- Carries a 4 inch paint roller: axle, arm and stem between the turning cage and the handle.
- Datum: where the axle's axis crosses the handle's axis at 90 degrees. x runs toward the free end, y away from the hand.
- Cage: x = −44 to 61, on 6.3 mm bearings at x = −44 to −39 and 47 to 52.
- An M6 washer (bore 6.4, outside 12 mm) takes thrust toward the arm. Its back face must be stopped at x = −46.1.
- A push-on cap for a plain 6 mm axle has its rim at x = 52.5 and needs 3 to 5.8 mm of axle inside.
- Handle: nose at y = −140. Bore 5.8 mm, 50 mm deep, with two keyways in the frame's plane, 1.5 mm wide and 7.2 mm across their floors. It must not turn or pull off (150 N).
- Keep clear: 40 mm round the axle from x = −44 to the free end; nothing past x = −75.
- Loads, handle held: 45 N square to the frame at x = 61; 80 N along x. No lasting bend.
- Wet paint, daily rinsing. 200,000 a year.

The 80 N pull governs: 80 × 140 / 21.2 mm³ = 528 MPa at the handle's nose. The bearings and push-on cap fix the diameter at 6 mm, so strength must come from the steel. Cold-drawn C45 yields at 565 MPa or more.

At this volume the rod is bent from drawn wire on a former. All three bends, one of 90 and two of 73 degrees, share a 9 mm radius. The side leg stands at x = −62, and a slanted leg brings the stem back to x = 0.

The stops are pinched from the rod itself, so nothing is welded on. Two ears 8.4 mm across catch the washer. Near the stem's end, two fins 24 mm long and 1.6 mm thick squeeze into the keyways and carry the twist. The four barbs on each fin peak at 7.6 mm across and slope toward the tip, so they slide in and bite when pulled.

The axle ends at x = 57, 4.5 mm into the cap. Both ends are chamfered 0.8 mm. Zinc plating follows the forming.

The model, in CadQuery:

```python
"""Rod."""

from math import radians, tan
import cadquery as cq

CAP_L = 16
CAP_GAP = 73
RECESS_L = 9
ROD_D, ROD_BEND_R = 6, 9
ARM, LEG, SLANT, REACH = 62, 71, 17, 140
CAGE_X = 8.5  # the cage's middle stands this far toward its free end
ROD_CHAMFER, ROD_IN_HANDLE, ROD_IN_PUSH_CAP = 0.8, 50, 4.5
PINCH_T, EAR_SPAN, EAR_CORE, EAR_L, EAR_RAMP = 1.6, 8.4, 4, 4.5, 3
FIN_SPAN, FIN_CORE, FIN_L, FIN_DEPTH = 7.2, 4.4, 24, 24  # at the stem's end, where it hardly bends; they lead it into the keyways
BARBS, BARB_H = 4, 0.2  # they bite this far into the floors of the handle's keyways
END_PLAY = 1  # a cover flattens the wires and lengthens the cage by up to 0.3
WASHER_T = 1.6
INBOARD_X = CAGE_X - CAP_GAP / 2 - CAP_L
OUTBOARD_X = CAGE_X + CAP_GAP / 2 + CAP_L
WASHER_X = INBOARD_X - END_PLAY / 2 - WASHER_T
PUSH_X = OUTBOARD_X - RECESS_L + END_PLAY / 2
ROD_END_Y = -REACH - ROD_IN_HANDLE
ROD_CORNERS = [(PUSH_X + ROD_IN_PUSH_CAP, 0), (-ARM, 0), (-ARM, -LEG), (0, -LEG - ARM * tan(radians(SLANT))), (0, ROD_END_Y)]


def bent_rod():
    """The rod as it leaves the wire former."""
    path = cq.Wire.makePolygon([cq.Vector(x, y, 0) for x, y in ROD_CORNERS])
    path = path.fillet(ROD_BEND_R, path.Vertices()[1:-1])
    return (
        cq.Workplane("YZ", origin=(ROD_CORNERS[0][0], 0, 0))
        .circle(ROD_D / 2)
        .sweep(path)
        .faces("%PLANE")
        .edges()
        .chamfer(ROD_CHAMFER)
    )


ears = cq.Plane((WASHER_X, 0, 0), (-1, 0, 0), (0, 0, 1))  # they stop the washer
ear_edge = [(0, EAR_SPAN / 2), (EAR_L - EAR_RAMP, EAR_SPAN / 2), (EAR_L, ROD_D / 2 + 0.2)]
fins = cq.Plane((0, -REACH - FIN_DEPTH, 0), (0, -1, 0), (0, 0, 1))  # they key the handle, and their barbs hold it on
fin_edge = [((k + end) * FIN_L / BARBS, FIN_SPAN / 2 + rise) for k in range(BARBS) for end, rise in ((0, BARB_H), (1, -BARB_H))]
rod = bent_rod()
for place, edge, length, core in ((ears, ear_edge, EAR_L, EAR_CORE), (fins, fin_edge, FIN_L, FIN_CORE)):
    # the dies' bite in both flanks
    bite_y = (ROD_D + core / 2) / 2
    bite = (
        cq.Workplane(place)
        .pushPoints([(length / 2, bite_y), (length / 2, -bite_y)])
        .rect(length, ROD_D - core / 2)
        .extrude(ROD_D, both=True)
    )
    # the metal that they squeeze out
    pinch = (
        cq.Workplane(place)
        .polyline(edge + [(x, -y) for x, y in reversed(edge)])
        .close()
        .extrude(PINCH_T / 2, both=True)
    )
    rod = rod.cut(bite).union(pinch)

result = rod
```
